A moulded sliding door runs on two upright rails, one at each side of a robot, and this part joins it to both carriages and both drive belts. The datum is the point midway between the carriages. Their outer faces stand at ±186 mm, each with four M3 threads, 15 mm apart fore and aft and 16 in height. The door's bosses end 61 mm forward, at ±110 across and ±30 in height; inside, its sides stand at ±191 mm and its corners have a 51 mm radius. Fixed structure begins 55 mm forward of the datum. The sides pass guard slots from 185 to 189.5 mm. Belt clamps, each with two screws, sit 16.7 mm rearward at ±9 in height, and both belts, of 3 mm pitch, must be timed alike. A guest may lean on the door with 200 N. 2,000 a year.

One strap from carriage to carriage keeps both sides of the door together, so it is a single strip of S355 steel, laser-cut, rolled at two corners and zinc plated.

The guard slots set the thickness: 2.5 mm in a 4.5 mm slot leaves 1 mm on each side. Height makes up for it. At 90 mm, a lean of 200 N at the door's middle puts 100 N on each leg, 77 mm from the nearest bosses, and the section through their holes sees at most 7,700 / 86.7 = 89 MPa.

A tight bend would strike the inside of the door's corner. The corners are rolled to 44 mm inside and follow it.

Each leg has four countersunk holes. Their cones centre the strap on the carriages, so the door can't settle askew, and the heads lie flush with the strap's outside.

The belt clamps get upright slots with 3 mm between end centres. That is one belt tooth, so any difference between the two sides can be taken out.

The part in FreeCAD (millimetres):

```python
"""Lower door carrier. The front faces -y, and the origin lies 160 mm rearward of the datum, at the same height."""

import math
import FreeCAD as App
import Part
from FreeCAD import Vector

WIDTH, DEPTH, CORNER = 420, 490, 70
WALL = 3  # of all mouldings
DOOR_STEP = 16
DOOR_BOSS_H, DOOR_BOSSES = 5, [(x, z) for x in (-110, 110) for z in (-30, 30)]
STRAP_T = 2.5
STRAP_H = 90
CARRIAGE_H = 10
CARRIAGE_HOLES = (15, 16)
BELT_PITCH = 3
BELT_T = 1.18
PULLEY_TEETH = 20
PULLEY_R = PULLEY_TEETH * BELT_PITCH / (2 * math.pi) - 0.38
BELT_BACK = 31.5
CLAMP_BACK = BELT_BACK - PULLEY_R - BELT_T / 2
CLAMP_SCREWS = [(-5, -9), (-5, 9)]
SINK_D = 6.72
UPRIGHT = 20
LOWER_POST = (166, -160)
CLEAR = {3: 3.4, 4: 4.5, 5: 5.5, 6: 6.6, 8: 9}  # clearance holes
SIDES = (1, -1)


def grid(x, y, about=(0, 0)):
    """The four corners of a hole pattern."""
    return [(about[0] + i * x / 2, about[1] + j * y / 2) for i in (-1, 1) for j in (-1, 1)]


def bend_line(x, y, end, radius):
    """The edges of one face of the strap, from the end of one leg round to the other."""
    z = -STRAP_H / 2
    k = radius * (1 - math.sqrt(0.5))
    a, b = Vector(x, end, z), Vector(x, y + radius, z)
    c, d = Vector(x - radius, y, z), Vector(radius - x, y, z)
    e, f = Vector(-x, y + radius, z), Vector(-x, end, z)
    return [
        Part.LineSegment(a, b).toShape(),
        Part.Arc(b, Vector(x - k, y + k, z), c).toShape(),
        Part.LineSegment(c, d).toShape(),
        Part.Arc(d, Vector(k - x, y + k, z), e).toShape(),
        Part.LineSegment(e, f).toShape(),
    ]


def fold(x, y, end, sheet, radius):
    """The section of a folded sheet."""
    edges = bend_line(x, y, end, radius) + bend_line(x + sheet, y - sheet, end, radius + sheet)
    for s in SIDES:
        inner = Vector(s * x, end, -STRAP_H / 2)
        outer = Vector(s * (x + sheet), end, -STRAP_H / 2)
        edges.append(Part.LineSegment(inner, outer).toShape())
    return Part.Face(Part.Wire(Part.sortEdges(edges)[0]))


def slot(y, z, length, d):
    """An upright slot through both legs; the length is between the centres of its ends."""
    x, r, h = -WIDTH, d / 2, length / 2
    a, b = Vector(x, y + r, z - h), Vector(x, y + r, z + h)
    c, e = Vector(x, y - r, z + h), Vector(x, y - r, z - h)
    outline = Part.Wire([
        Part.LineSegment(a, b).toShape(),
        Part.Arc(b, Vector(x, y, z + h + r), c).toShape(),
        Part.LineSegment(c, e).toShape(),
        Part.Arc(e, Vector(x, y, z - h - r), a).toShape(),
    ])
    return Part.Face(outline).extrude(Vector(2 * WIDTH, 0, 0))


def strap_side(post):
    return post[0] + UPRIGHT / 2 + CARRIAGE_H


def strap_front(inset):
    return inset + WALL + DOOR_BOSS_H + STRAP_T - DEPTH / 2


def door_strap(inset, post):
    """A strap that runs behind the door, from one carriage round to the other; its slots let the two belts be timed."""
    x, y, end = strap_side(post), strap_front(inset), post[1] + CLAMP_BACK + 4
    strap = fold(x, y, end, STRAP_T, CORNER - inset - 10).extrude(Vector(0, 0, STRAP_H))
    for bx, bz in DOOR_BOSSES:
        strap = strap.cut(Part.makeCylinder(CLEAR[3] / 2, DEPTH, Vector(bx, -DEPTH, bz), Vector(0, 1, 0)))
    for k, z in CLAMP_SCREWS:
        strap = strap.cut(slot(post[1] + CLAMP_BACK + k, z, BELT_PITCH, CLEAR[3]))
    return strap


def carriage_screws(post):
    """The mouths of their holes, on the outside of both legs, and the ways in."""
    return [(Vector(s * (strap_side(post) + STRAP_T), y, z), Vector(-s, 0, 0)) for s in SIDES for y, z in grid(*CARRIAGE_HOLES, (post[1], 0))]


carrier = door_strap(DOOR_STEP, LOWER_POST)

for mouth, way in carriage_screws(LOWER_POST):
    hole = Part.makeCylinder(CLEAR[3] / 2, 2 * STRAP_T, mouth, way)
    sink = Part.makeCone(SINK_D / 2, CLEAR[3] / 2, (SINK_D - CLEAR[3]) / 2, mouth, way)
    carrier = carrier.cut(hole).cut(sink)

result = carrier
Part.show(result)
```
